We need the foot of a palletizing robot, 200 a year, for dry halls. Heights are from the floor, the rest from the vertical swing axis.

The waist reducer's fixed end sits at 290: pilot 200 across and 8 deep, twelve M16 screws on a 280 circle, seal rings out to 337 across. Old grease leaves that end through a 10 mm hole, 150 in front of the axis. Its housing turns above that, 440 across from 300 to 400 high, then 520. Cables rise through the middle from a 484 x 278 connector plate at the back.

At rest the robot tilts the base with about 17 kN m. In a runaway, a dog under the turret, reaching down to 372, strikes a stop behind the axis. It hits at radius 332 and height 401, from either side, with up to 180 kN. The stop's pad seats are 60 apart. With the swing at zero, a 10 mm gauge pin must pass up through the base into a hole in the turret, 390 behind the axis.

Everything stands on 1.2 x 1.2 m of concrete. A truck must be able to lift the whole robot by this piece.

The base joins a precise reducer seat to a rough floor and must be hollow for cables. I cast it in ductile iron in sand: one pattern gives the flared body, connector box, ribs and stop together, where a weldment needs many plates.

Only four corner feet touch the floor, so little is milled. They spread over 972 x 1,066 mm and take eight M24 anchors. Tipping over the front edge, and even without the robot's weight to hold it down, the four rear ones share 17 kN m / 0.89 m = 19 kN, about 5 kN each. That is at rest. A runaway also twists the base with 180 kN x 0.332 m = 60 kN m; on eight anchors about 0.56 m from the axis that is 13 kN each, sideways, and they must be chosen for it.

The reducer sits in a well 468 across, 14 mm clear of its turning housing. The well's rim ends at 396, 4 mm under the wide flange. Four 30 mm ribs stiffen the hollow.

The stop is a 60 mm thick post, cast in one with rim and deck. Standing alone it would see about 200 MPa at 180 kN; the rim supports it further.

Two tunnels 90 high run from front to back for the truck's forks.

CAD program (CadQuery, mm):

```python
"""Base."""

import math
import cadquery as cq


def facing(origin, normal, x_dir=(0, 1, 0)):
    """A workplane on a face; its z points out of the metal."""
    return cq.Workplane(cq.Plane(origin, x_dir, normal))


def level(z):
    """A workplane that looks up."""
    return cq.Workplane("XY", origin=(0, 0, z))


def grid(xs, ys):
    return [(x, y) for x in xs for y in ys]


BOTH = (1, -1)
M = {4: (0.7, 3.3), 5: (0.8, 4.2), 6: (1, 5), 16: (2, 14)}  # pitch and tap drill, ISO 261
M24_CLEAR, M24_COUNTERBORE = 25, 44  # ISO 273, ISO 4762
STOCK = 3  # left on cast faces for machining
BREAK = 1  # chamfers round a casting's milled face
LEAD = 0.8  # lead-in chamfers
BORED = 0.07  # a milled seat over the pilot of a motor or reducer
PORT = (10, 1)  # diameter and pitch of DIN 906 plugs: like grease fittings they seal in their taper thread, and need no face
ZERO_PIN = 10  # a gauge pin of this size passes a reamed hole in each of two links when their axis stands at zero, as drawn
POINT = math.tan(math.radians(31))  # a drill's 118 degree point


def turned(*profile):
    """A solid about z from its half section (radius, z)."""
    return cq.Workplane("XZ").polyline(profile).close().revolve(360, (0, 0, 0), (0, 1, 0))


def at_each(places, tool):
    solid = tool.val()
    return places.eachpoint(lambda place: solid.moved(place), True)


def drilled(places, d, depth):
    return at_each(places, turned((0, 1), (d / 2, 1), (d / 2, -depth), (0, -depth - POINT * d / 2)))


def tapped(places, size, depth, fine=0):
    """Tapped holes; fine: their pitch, if not coarse."""
    pitch, drill = (fine, size - fine) if fine else M[size]
    major, core, deep = size / 2, drill / 2, depth + 3 * pitch
    return at_each(places, turned((0, 1), (major, 1), (major, -depth), (core, -depth), (core, -deep), (0, -deep - POINT * core)))


def mouth(places, d, lead):
    """The broken edge of a hole that a hand meets."""
    return at_each(places, turned((0, 0), (d / 2 + lead, 0), (d / 2 - lead, -2 * lead), (0, -2 * lead)))


def outline(work, corners):
    """A polygon through corners (x, y, corner radius)."""
    bends = []
    for before, (x, y, radius), after in zip(corners[-1:] + corners[:-1], corners, corners[1:] + corners[:1]):
        tip = cq.Vector(x, y)
        back = (cq.Vector(*before[:2]) - tip).normalized()
        ahead = (cq.Vector(*after[:2]) - tip).normalized()
        half = back.getAngle(ahead) / 2
        run = radius / math.tan(half)
        middle = tip + (back + ahead).normalized() * (radius / math.sin(half) - radius)
        bends.append((radius, tip + back * run, middle, tip + ahead * run))

    work = work.moveTo(bends[0][3].x, bends[0][3].y)
    for radius, start, middle, end in bends[1:] + bends[:1]:
        work = work.lineTo(start.x, start.y)
        if radius:
            work = work.threePointArc(middle, end)
    return work.close()


def oblong(x0, x1, y0, y1, radius=0):
    return [(x0, y0, radius), (x1, y0, radius), (x1, y1, radius), (x0, y1, radius)]


def upright(corners, z0, z1):
    """A plan (x, y), from z0 to z1."""
    return outline(level(z0), corners).extrude(z1 - z0)


def lengthwise(corners, x0, x1):
    """An end view (y, z), from x0 to x1."""
    return outline(cq.Workplane("YZ", origin=(x0, 0, 0)), corners).extrude(x1 - x0)


def disc(radius, z0, z1):
    return level(z0).circle(radius).extrude(z1 - z0)


def blended(part, radius, where):
    """A casting with its sharp edges and inside corners rounded, wherever the radius has room."""
    def sharp(solid, edge):
        spot = edge.positionAt(0.5)
        if edge.Length() <= 2 * radius or not where(spot):
            return False
        pair = edge.ancestors(solid, "Face").Faces()
        return len(pair) == 2 and math.degrees(pair[0].normalAt(spot).getAngle(pair[1].normalAt(spot))) > 25

    solid = part.solids().val()
    edges = [edge for edge in solid.Edges() if sharp(solid, edge)]
    for edge in sorted(edges, key=lambda e: (-round(e.Length()), *(round(v) for v in e.positionAt(0.5).toTuple()))):
        if any(edge.isSame(other) for other in solid.Edges()):
            try:
                rounded = solid.fillet(radius, [edge])
                if rounded.isValid():
                    solid = rounded.Solids()[0]
            except Exception:  # no room for the radius: the edge stays sharp
                continue
    return cq.Workplane(obj=solid)


J1_FOOT = 290
J1_PILOT = 200
J1_CARRIER_BOLTS = (280, 12, 15, 16)  # circle, count, start, size
J1_DRAIN = (150, 0)  # old grease leaves through the carrier, between the O-rings under it

BASE_TOP, BASE_WALL, FOOT_TOP, BASE_UNDER = 308, 38, 42, 22
BASE_PLANS = ((FOOT_TOP - 4, 260, 476, 524), (BASE_TOP, 180, 368, 460))  # z, x at the corners, x in the middle, half width
FOOT_PLAN = ((186, 533, 6), (186, 450, 20), (400, 236, 20), (486, 236, 6), (486, 402, 20), (345, 533, 20))
BOX_BACK, BOX_HALF, BOX_UNDER, BASE_RIB = -553, 243, 28, 30
FORK_TUNNEL = ((284, 192, 16), (470, 192, 16), (448, 282, 16), (284, 282, 16))
TUNNEL_PANEL, PANEL_DEPTH = ((272, 39, 0), (512, 39, 0), (451, 296, 22), (272, 296, 22)), 8
RING_RADIUS, RING_TOP, WELL_RADIUS, DECK_UNDER = 268, 396, 234, 242
ANCHORS, DOWEL_HOLE, FLOOR_DOWEL = ((442, 326), (362, 452)), (406, 388), 20  # two M24 anchors and a dowel in each foot
QUARTERS = [(a, b) for a in BOTH for b in BOTH]
ANCHOR_HOLES = [(a * x, b * y) for a, b in QUARTERS for x, y in ANCHORS]
PLATE_AT = facing((BOX_BACK, 0, (BASE_TOP + BOX_UNDER) / 2), (-1, 0, 0), (0, -1, 0))
PLATE_HOLES = ((-231, 0, 231), (-126, 126))
POST_BACK, POST_HALF, POST_TOP = -380, 30, 428  # J1's stop post is cast in one with the ring and the deck
POST_PAD_SCREW, POST_PAD_HOLES = 5, ((-26, 26), (0,))
POST_BUFFERS = [facing((-332, way * POST_HALF, 401), (0, way, 0), (1, 0, 0)) for way in BOTH]
J1_ZERO, ZERO_LUG = (-390, 0), (-406, -368, -12, 12, 4)  # the gauge pin is pushed up through the base's lug into the turret's
ZERO_LUG_HEIGHT = 36
POINTER_HOLES = ((-5, 5), (0,))
J1_POINTER = facing((ZERO_LUG[0], 0, 402), (-1, 0, 0))
BASE_FLOOR = BOX_UNDER + BASE_WALL
BASE_CLIP_FEET, BASE_EARTH = [(-300, y) for y in (-20, -120)], (-450, -70)  # reached through the box
BASE_DRAIN, DRAIN_SUNK = (230, 0, 266), 52
DOWEL_HOLES = [(a * DOWEL_HOLE[0], b * DOWEL_HOLE[1]) for a, b in QUARTERS]


def base_body(inset, below=0):
    """The flared body: bowed in front and behind, flat at the sides."""
    plans = []
    for (z, corner, middle, half), drop in zip(BASE_PLANS, (below, inset)):
        x, y, bow = corner - 0.6 * inset, half - inset, middle - inset
        plans.append(
            level(z - drop)
            .moveTo(x, -y)
            .threePointArc((bow, 0), (x, y))
            .lineTo(-x, y)
            .threePointArc((-bow, 0), (-x, -y))
            .close()
            .val()
        )
    return cq.Workplane(obj=cq.Solid.makeLoft(plans, True))


# hollow from below, round the tunnels, the reducer's well and four ribs
room = base_body(BASE_WALL, 30).union(
    lengthwise(oblong(BASE_WALL - BOX_HALF, BOX_HALF - BASE_WALL, BASE_FLOOR, BASE_TOP - BASE_WALL, 16), BOX_BACK - 5, -250)
)
for way in BOTH:
    room = room.cut(lengthwise(oblong(way * 262, way * 560, 160, 330, 24), -500, 500))
    for x in (-110, 110):
        rib = [(way * 130, 300, 0), (way * 130, 230, 0), (way * 540, 30, 0), (way * 540, 300, 0)]
        room = room.cut(lengthwise(rib, x - BASE_RIB / 2, x + BASE_RIB / 2))
room = (
    room
    .cut(disc(RING_RADIUS - 8, DECK_UNDER, RING_TOP).faces("<Z").edges().fillet(16))
    .cut(upright(oblong(248, 560, -136, 136, 30), 154, 340).faces("<Z").edges().fillet(12))
    .cut(upright(oblong(-500, -270, -140, 0, 20), -20, BASE_FLOOR))  # a shelf for the trunk's clamps
)

# sunk between rims, round the mouths of the tunnels
left, right = [lengthwise([(way * y, z, r) for y, z, r in TUNNEL_PANEL], -500, 500) for way in BOTH]
panels = left.union(right).cut(base_body(PANEL_DEPTH))

skin = (
    base_body(0)
    .union(lengthwise(oblong(-BOX_HALF, BOX_HALF, BOX_UNDER, BASE_TOP), BOX_BACK, -200))
    .cut(upright(oblong(RING_RADIUS + 14, 600, -120, 120, 24), 172, 400))
)
for way in BOTH:
    skin = skin.cut(lengthwise([(way * y, z, r) for y, z, r in FORK_TUNNEL], -500, 500))

foot_corners = [(a * x, b * y, r) for a, b in ((1, 1), (-1, 1), (-1, -1), (1, -1)) for x, y, r in FOOT_PLAN[-2:][::a * b]]
feet = (
    upright(foot_corners, -STOCK, FOOT_TOP)
    .faces(">Z").edges().fillet(4)
    .cut(upright(oblong(-FOOT_PLAN[0][0], FOOT_PLAN[0][0], -600, 600), -20, BASE_UNDER))
    .cut(upright(oblong(-600, 600, -FOOT_PLAN[3][1], FOOT_PLAN[3][1]), -20, BASE_UNDER))
    .edges("<Z").chamfer(STOCK + BREAK)
)

ring = turned((0, BASE_TOP - 2), (RING_RADIUS + 12, BASE_TOP - 2), (RING_RADIUS, BASE_TOP + 12),
              (RING_RADIUS, RING_TOP - 3), (RING_RADIUS - 3, RING_TOP), (0, RING_TOP))
post = cq.Workplane(obj=cq.Solid.makeLoft(
    [outline(level(z), oblong(POST_BACK - flare, -WELL_RADIUS - 10, -POST_HALF - flare, POST_HALF + flare, 4 + flare)).val()
     for z, flare in ((BASE_TOP - 1, 7), (BASE_TOP + 6, 0), (POST_TOP, 0))], True))

casting = (
    blended(skin, 5, lambda p: p.z > FOOT_TOP and p.x > BOX_BACK + 1)
    .cut(panels)
    .union(feet)
    .edges("<X").chamfer(BREAK)
    .union(ring)
    .union(post)
    .cut(disc(RING_RADIUS + 4, RING_TOP, 500))
    .union(upright(oblong(*ZERO_LUG), POST_TOP - ZERO_LUG_HEIGHT, POST_TOP))
    .cut(room)
    .cut(disc(WELL_RADIUS, J1_FOOT - 6, 500).faces("<Z").edges().fillet(10))
    .union(disc(364 / 2, J1_FOOT - 12, J1_FOOT + STOCK))
    .cut(disc(J1_PILOT / 2 - 4, 200, 400))
)

base = casting
for a, b in QUARTERS:
    base = base.cut(upright(oblong(a * 336 - 160, a * 336 + 160, b * 385 - 160, b * 385 + 160, 10), -STOCK - 1, 0))

seat = (J1_PILOT + BORED) / 2
circle, count, start, size = J1_CARRIER_BOLTS
anchors = level(FOOT_TOP - 3).pushPoints(ANCHOR_HOLES)
dowels = level(FOOT_TOP).pushPoints(DOWEL_HOLES)
base = (
    base
    .cut(disc(372 / 2, J1_FOOT, J1_FOOT + STOCK + 1))
    .cut(turned((0, 0), (seat + LEAD, 0), (seat, -LEAD), (seat, -12), (0, -12)).translate((0, 0, J1_FOOT)))
    .cut(tapped(level(J1_FOOT).polarArray(circle / 2, start, 360, count), size, 32))
    .cut(anchors.circle(M24_COUNTERBORE / 2).extrude(STOCK + 1))
    .cut(drilled(anchors, M24_CLEAR, FOOT_TOP - 3))
    .cut(mouth(level(FOOT_TOP).pushPoints(ANCHOR_HOLES), M24_COUNTERBORE, BREAK))
    .cut(drilled(dowels, FLOOR_DOWEL, FOOT_TOP))
    .cut(mouth(dowels, FLOOR_DOWEL, BREAK))
)
for pad in POST_BUFFERS:
    base = base.cut(tapped(pad.pushPoints(grid(*POST_PAD_HOLES)), POST_PAD_SCREW, 12))

drain = facing(BASE_DRAIN, (1, 0, 0))
base = (
    base
    .cut(drilled(level(POST_TOP).pushPoints([J1_ZERO]), ZERO_PIN, ZERO_LUG_HEIGHT + 3))
    .cut(tapped(J1_POINTER.pushPoints(grid(*POINTER_HOLES)), 4, 8))
    .cut(drilled(level(J1_FOOT).pushPoints([J1_DRAIN]), 10, J1_FOOT - BASE_DRAIN[2] + 4))
    .cut(drilled(facing((BASE_DRAIN[0] + DRAIN_SUNK, 0, BASE_DRAIN[2]), (1, 0, 0)), 20, DRAIN_SUNK))
    # a drilling with a port at its mouth
    .cut(drilled(drain, 8, BASE_DRAIN[0] - J1_DRAIN[0]))
    .cut(tapped(drain, PORT[0], 12, PORT[1]))
    .cut(tapped(PLATE_AT.pushPoints(grid(*PLATE_HOLES)), 5, 12))
    .cut(tapped(level(BASE_FLOOR).pushPoints(BASE_CLIP_FEET), 6, 14))
    # a ring lug's place. No mill reaches it, so it is masked from the paint and scraped bright at assembly
    .cut(tapped(level(BASE_FLOOR).pushPoints([BASE_EARTH]), 6, 14))
)

result = base
```
